Gripper lines are sorted and held on top of a robot's elbow. This part carries their fittings. The datum is the middle of four M6 threads on the flat top of the gearbox, 34 fore and aft by 72 across; sizes in mm.

- A valve block, 50 × 88, sits over the same four threads and shares their screws.
- A hose end points backward and rises at 30°. Its two M8 screws are 107 and 166 behind, 22 to the left, 46 and 80 up.
- A clamp ring stands square to that slope on an M10 screw, 138 behind, 66 to the right, 64 up.
- A rod with an M10 thread starts 36 ahead, 22 to the right, 97 up. It runs forward 196 and rises at 13°. Lines may pull down on its tip with 50 N.
- Motor plugs behind the gearbox stay below its top.
- 400 a year, indoors.

Hose end, ring and rod stand on flat faces at two different slopes, so one sheet with two bends carries them. I cut it by laser from 5 mm S235, bend it and powder coat it.

The foot lies flat between gearbox and valve block. Behind it the sheet bends up by 30° into a ramp 165 long and 136 wide, with holes for the hose end and the ring's post. In front it bends up by 103°, which is 13° past upright. A rod screwed square to that tab then rises by the 13° wanted.

The tab is 74 wide and 104 long. A pull of 50 N at the rod's tip acts 182 mm ahead of where the bend starts, so the sheet there sees 9.1 Nm, or 30 MPa on a section of 308 mm³.

Both bends have an inner radius of 6 mm. Beside the narrower tab the foot stops 6 mm short, so the bend doesn't tear its corners.

The model, in build123d:

```python
"""Dress rack. x points forward, y to the left and z up from the gearbox's top; the middle of the four M6 threads is at x = 157, y = 0."""

import math
from typing import NamedTuple
from build123d import *

THREAD_PITCH = {4: 0.7, 5: 0.8, 6: 1, 8: 1.25, 10: 1.5, 12: 1.75, 16: 2}
TAP_DRILL = {4: 3.3, 5: 4.2, 6: 5, 8: 6.8, 10: 8.5, 12: 10.2, 16: 14}
CLEARANCE = {4: 4.5, 5: 5.5, 6: 6.6, 8: 9, 10: 11, 12: 13.5, 16: 17.5}
SINK = {4: 8, 5: 10, 6: 11, 8: 14, 10: 17, 12: 20, 16: 26}
PX = (1, 0, 0)
PZ = (0, 0, 1)


class Holes(NamedTuple):
    """Holes that start at spots, on a face that looks along way. A sink rises above that face."""
    spots: list
    way: tuple
    d: float
    depth: float
    kind: str = "through"  # through, blind, tap, tap through, ream, ream through
    sink: tuple = None  # diameter, height


def across_z(z, x=0, y=0, way=1):
    return Plane((x, y, z), x_dir=PX, z_dir=(0, 0, way))


def laid(plane, spots):
    return [tuple(plane.from_local_coords(spot)) for spot in spots]


def clear(spots, way, thread, grip, rise=0):
    """Clearance holes under screw heads, counterbored or spot-faced by rise."""
    return Holes(spots, way, CLEARANCE[thread], grip, "through", (SINK[thread], rise) if rise else None)


def box_corners(x0, x1, y0, y1, r=0):
    return [(x0, y0, r), (x1, y0, r), (x1, y1, r), (x0, y1, r)]


RACK_SPOTS = [(x, y) for x in (140, 174) for y in (-36, 36)]
RACK_THICK, RACK_BEND_R, RAMP_ANGLE, TAB_ANGLE = 5, 6, 30, 103
RACK_X, RACK_Y, RAMP_Y, TAB_Y, RAMP_LENGTH, TAB_LENGTH = (122, 202), (-80, 56), (-80, 56), (-70, 4), 165, 104
POST_AT = (116, -66)
MANIFOLD_Y = 22
MANIFOLD_FROM = 26
MANIFOLD_SPOTS = (53.5, 122)
ROD_AT = (86, -22)


def outline(corners, plane=Plane.XY):
    """A polygon of (x, y) or (x, y, radius)."""
    with BuildSketch(plane) as sketch:
        Polygon(*[c[:2] for c in corners], align=None)
        for c in corners:
            if len(c) > 2 and c[2]:
                fillet(sketch.vertices().sort_by_distance((c[0], c[1], 0))[0], c[2])
    return sketch.sketch


def turn(corners, plane=Plane.XY, mode=Mode.ADD):
    """Revolves an outline of (radius, height) about the plane's normal."""
    revolve(outline(corners, Plane(plane.origin, plane.x_dir, -plane.y_dir)), Axis(plane.origin, plane.z_dir), mode=mode)


def turned(corners, plane=Plane.XY):
    with BuildPart() as part:
        turn(corners, plane)
    return part.part


def hole_outline(holes):
    r, depth = holes.d / 2, holes.depth
    mouth = [(holes.sink[0] / 2, 0), (holes.sink[0] / 2, holes.sink[1] + 0.01), (0, holes.sink[1] + 0.01)] if holes.sink else [(0, 0)]
    if "through" in holes.kind:
        return [(0, -depth - 1), (r, -depth - 1), (r, 0)] + mouth
    if holes.kind == "tap":
        core, thread = TAP_DRILL[holes.d] / 2, depth - 2 * THREAD_PITCH[holes.d]
        return [(0, -depth - 0.36 * core), (core, -depth), (core, -thread), (r, -thread), (r, 0)] + mouth
    return [(0, -depth - 0.36 * r), (r, -depth), (r, 0)] + mouth


def seats(holes, lift=0):
    return [Location(Plane(Vector(spot) + Vector(holes.way) * lift, z_dir=holes.way)) for spot in holes.spots]


def drill(*patterns):
    for holes in patterns:
        tool = turned(hole_outline(holes))
        with Locations(*seats(holes)):
            add(tool, mode=Mode.SUBTRACT)


def flap(x, way, angle):
    """The upper face of a flap of the rack, from where its bend ends; its x runs away from the bend."""
    s, c = math.sin(math.radians(angle)), math.cos(math.radians(angle))
    return Plane((x + way * RACK_BEND_R * s, 0, RACK_THICK + RACK_BEND_R * (1 - c)), x_dir=(way * c, 0, s), z_dir=(-way * s, 0, c))


RAMP, TAB = flap(RACK_X[0], -1, RAMP_ANGLE), flap(RACK_X[1], 1, TAB_ANGLE)
RACK_FOOT_END = RACK_X[1] - 6
RACK_FOOT = [(RACK_X[0], RACK_Y[0], 0), (RACK_FOOT_END, RACK_Y[0], 8), (RACK_FOOT_END, TAB_Y[0], 0), (RACK_X[1], TAB_Y[0], 0), (RACK_X[1], TAB_Y[1], 0), (RACK_FOOT_END, TAB_Y[1], 0), (RACK_FOOT_END, RACK_Y[1], 8), (RACK_X[0], RACK_Y[1], 0)]
RACK_HOLES = clear(laid(across_z(RACK_THICK), RACK_SPOTS), PZ, 6, RACK_THICK)
POST_HOLE = clear(laid(RAMP.offset(-RACK_THICK), [(POST_AT[0], -POST_AT[1])]), tuple(-RAMP.z_dir), 10, RACK_THICK)
MANIFOLD_HOLES = clear(laid(RAMP.offset(-RACK_THICK), [(MANIFOLD_FROM + z, -MANIFOLD_Y) for z in MANIFOLD_SPOTS]), tuple(-RAMP.z_dir), 8, RACK_THICK)
ROD_HOLE = clear(laid(TAB, [ROD_AT]), tuple(TAB.z_dir), 10, RACK_THICK)

with BuildPart() as part:
    extrude(outline(RACK_FOOT), RACK_THICK, PZ)
    for plane, x, way, angle, (y0, y1), length in ((RAMP, RACK_X[0], -1, RAMP_ANGLE, RAMP_Y, RAMP_LENGTH), (TAB, RACK_X[1], 1, TAB_ANGLE, TAB_Y, TAB_LENGTH)):
        revolve(outline(box_corners(y0, y1, 0, RACK_THICK), Plane.YZ.offset(x)), Axis((x, 0, RACK_THICK + RACK_BEND_R), (0, -way, 0)), angle)
        extrude(outline([(0, way * y0, 0), (length, way * y0, 12), (length, way * y1, 12), (0, way * y1, 0)], plane), RACK_THICK, -plane.z_dir)
    drill(RACK_HOLES, POST_HOLE, MANIFOLD_HOLES, ROD_HOLE)

result = part.part
```
